- Holds a moulded liner with a pressed bracket while a robot drives a screw into it. 80 a year, indoors.
- Datum: screw axis, on top of the plate that carries the part; Y points to the rear.
- The dish's flat underside, 52 across, lies 13 above the plate. A boss 6.8 across and 4 long stands below it.
- From y = 51.5 to 150 the workpiece's underside lies at 56, centred on x = 14 and 38 wide.
- Its shell hangs beside this, left of x = -13.5, on a foot of 38 x 26 around (-22, 50) at height 13.
- Steel pins of 6 x 30 locate the bracket: at (-2.05, 36) and (30.05, 36) from height 0, and at (14, 128) from height 38.
- Plate threads: M5 at (-30, 58) and (-23, 124).
- A clamp body of 24 x 36 stands at (-54, -5), turned by 10 degrees.
- Loads: 80 N down and 1.83 Nm at the screw; 132 N down on the dish's rim.
- The liner must not be marked.

The workpiece rests at two heights, 13 and 56, so the part is a wide sole with a tall saddle behind the dish. I mill both from one block of acetal. It is soft enough not to mark the liner, and 80 a year don't pay for a mould.

The saddle starts at y = 52 and its left side stands at x = -13, which leaves 0.5 mm to the workpiece on each face. A 3 mm chamfer round its top leads the part on. The boss drops into a hole of 7.

The pin holes are 5.92, a press of 0.08 on the steel pins, and are drilled right through. The driving torque loads the pins with only 1.83 / 0.092 = 20 N.

One screw sits under the liner's foot, so both heads are sunk, with 5 mm of acetal below them. The front head ends 3 mm under the surface. The sole's outline stays clear of the clamp body, and behind the dish it steps down to 10.

The model, in CadQuery:

```python
"""Nest. A wide sole under the dish, a lower and narrower step behind it, and on that the saddle."""

import cadquery as cq

NEST_H = 13
NEST_STEP = 10
NEST_BLOCK = 56
NEST_BEVEL = 3
BOSS_D = 7
STRAP = 26
STRAP_X = 14
PIN_D = 6
PIN_SEAT = 5.92
LOCATORS = [(STRAP_X + side * (STRAP + PIN_D + 0.1) / 2, 36) for side in (-1, 1)] + [(STRAP_X, 128)]  # two pins flank the strap, one passes its hole
NEST_SCREWS = ((-30, 58), (-23, 124))
CLEAR = {3: 3.4, 4: 4.5, 5: 5.5, 6: 6.6, 8: 9, 10: 11}


def outline(*points):
    """A polygon of (x, y) or (x, y, corner radius)."""
    corners = [p[:2] for p in points]
    sketch = cq.Sketch().polygon(corners + corners[:1])
    for x, y, r in (p for p in points if len(p) > 2):
        sketch = sketch.vertices(cq.selectors.NearestToPointSelector((x, y, 0))).fillet(r).reset()
    return sketch


def prism(sketch, z0, z1):
    return cq.Workplane("XY", origin=(0, 0, z0)).placeSketch(sketch).extrude(z1 - z0)


def saddle_outline():
    return outline((-13, 52, 6), (41, 52, 9), (41, 126, 30), (33, 152, 8), (-5, 152, 8), (-13, 126, 30))


part = prism(outline((-26, -31, 6), (45, -19, 4), (51, 45, 3), (45, 52, 6), (45, 128, 30), (36, 158, 8), (-33, 158, 8), (-33, 80, 6), (-50, 72, 6), (-50, 36, 6), (-31, 26, 8)), 0, NEST_H)
part = part.cut(prism(outline((41, 45, 8.5), (70, 45), (70, 170), (-70, 170), (-70, 84), (-13, 84, 8.5), (-13, 110), (41, 110)), NEST_STEP, NEST_H))
part = part.union(prism(saddle_outline(), NEST_STEP, NEST_BLOCK))
part = part.edges(">Z").chamfer(NEST_BEVEL)

part = (
    part.copyWorkplane(cq.Workplane("XY", origin=(0, 0, NEST_STEP - 5 + 8)))
    .pushPoints(NEST_SCREWS)
    .cboreHole(CLEAR[5], 9.5, 8)
)
part = (
    part.copyWorkplane(cq.Workplane("XY", origin=(0, 0, NEST_BLOCK)))
    .pushPoints([(0, 0)])
    .hole(BOSS_D)
)
part = (
    part.copyWorkplane(cq.Workplane("XY", origin=(0, 0, NEST_BLOCK)))
    .pushPoints(LOCATORS)
    .hole(PIN_SEAT)
)

result = part
```
